Energy chains lead one cable each to the moving tools of a field robot, and at both ends of a chain this part holds the cable still and fastens the end link. The link is 24 mm long and, inside, 14 mm wide and 11 mm high. One of its 2 mm cheeks lies against a flat plate and has a slot 6.4 mm high along its middle, 22.5 mm long and open at the link's free end. Two M3 screws, 12 mm apart, come through plate and slot and end up to 6 mm below the cheek's outer face. The cable is 4.6 mm thick, runs through the link's middle and already has its plugs on. Chain and cable pull with up to 10 N. Fitters have no access to hold a nut inside the link. The yearly need is 120.

A fitter cannot hold nuts in the link, so the part must bring them along. It is a block of 22 × 10.6 × 13.7 mm that fills the link, with two side pockets for M3 nuts. A flat of each nut lies on the pocket's end wall, so it cannot turn.

A rib 6 mm high and 1.7 mm thick lies in the cheek's slot and ends 0.3 mm short of the plate, so the screws squeeze the cheek between the plate and the wider block behind it. A rib as thick as the cheek would take the squeeze itself, and a pull could draw the open slot off it. At a friction of 0.2 on two faces, 10 N needs 25 N of squeeze, which two lightly tightened M3 screws give. They are turned only until the link no longer slides by hand: the nuts pull on the rib where it bridges their pockets, and hard tightening would bend it onto the plate and may crack it.

The cable cannot be threaded in with its plugs on. A 3.6 mm slit leads from the far side to a 4.6 mm bore, for the cable to be pressed through. The jaws beside it are at least 3 mm thick and hardly spread, and the cable, with a 0.5 mm² core of about 1.6 mm between two jacket walls of about 0.7 mm, flattens to 3 mm at best. A 2.6 mm slit would be 0.4 mm too narrow even then; this one leaves 0.6 mm to spare. The bore is the cable's own size, so it holds by light friction; whether that resists 10 N is to be tested. The bore's top lies 6.7 mm below the cheek's outer face, so the screws' ends stop short of the cable.

The small pockets and the slit are simple to sinter from PA12 powder.

The part in CadQuery (millimetres):

```python
"""Chain clamp. Sits in an end link with its rib in the slot, grips the cable, and keeps the two nuts on its +z side. The cable's axis is x; the cheek's outer face, on the plate, is z = 9."""

import cadquery as cq

CLEAR = {3: 3.4, 4: 4.5, 5: 5.5, 6: 6.6, 8: 9}  # clearance holes, ISO 273 medium
CHAIN_W = 18
CHAIN_H = 15
CHAIN_WALL = 2
CHAIN_END = 24
CHAIN_SLOT = 6.4
CHAIN_SCREWS = [(-6, 0), (6, 0)]
BRANCH_D, CLAMP_NUT = 4.6, CHAIN_W / 2 - CHAIN_WALL

h, top = CHAIN_H / 2 - CHAIN_WALL - 0.2, CHAIN_W / 2 - CHAIN_WALL

body = cq.Workplane("XY", origin=(0, 0, 0.3 - top)).rect(CHAIN_END - 2, 2 * h).extrude(2 * top - 0.3)
rib = (
    cq.Workplane("XY", origin=(0, 0, top))
    .rect(CHAIN_END - 4, CHAIN_SLOT - 0.4)
    .extrude(CHAIN_W / 2 - 0.3 - top)  # short of the plate, so that the screws squeeze the cheek
)

cable = cq.Workplane("YZ").circle(BRANCH_D / 2).extrude(CHAIN_END / 2, both=True)
slit = cq.Workplane("XY", origin=(0, 0, -top)).rect(2 * CHAIN_END, 3.6).extrude(top)  # the cable flattens to pass the slit

nuts = (
    cq.Workplane("XY", origin=(0, (h - 2.85) / 2, CLAMP_NUT - 2.6))
    .pushPoints(CHAIN_SCREWS)
    .rect(6.6, h + 2.85)
    .extrude(2.6)
)
screws = cq.Workplane("XY").pushPoints(CHAIN_SCREWS).circle(CLEAR[3] / 2).extrude(CHAIN_W / 2)

result = body.union(rib).cut(cable).cut(slit).cut(nuts).cut(screws)
```
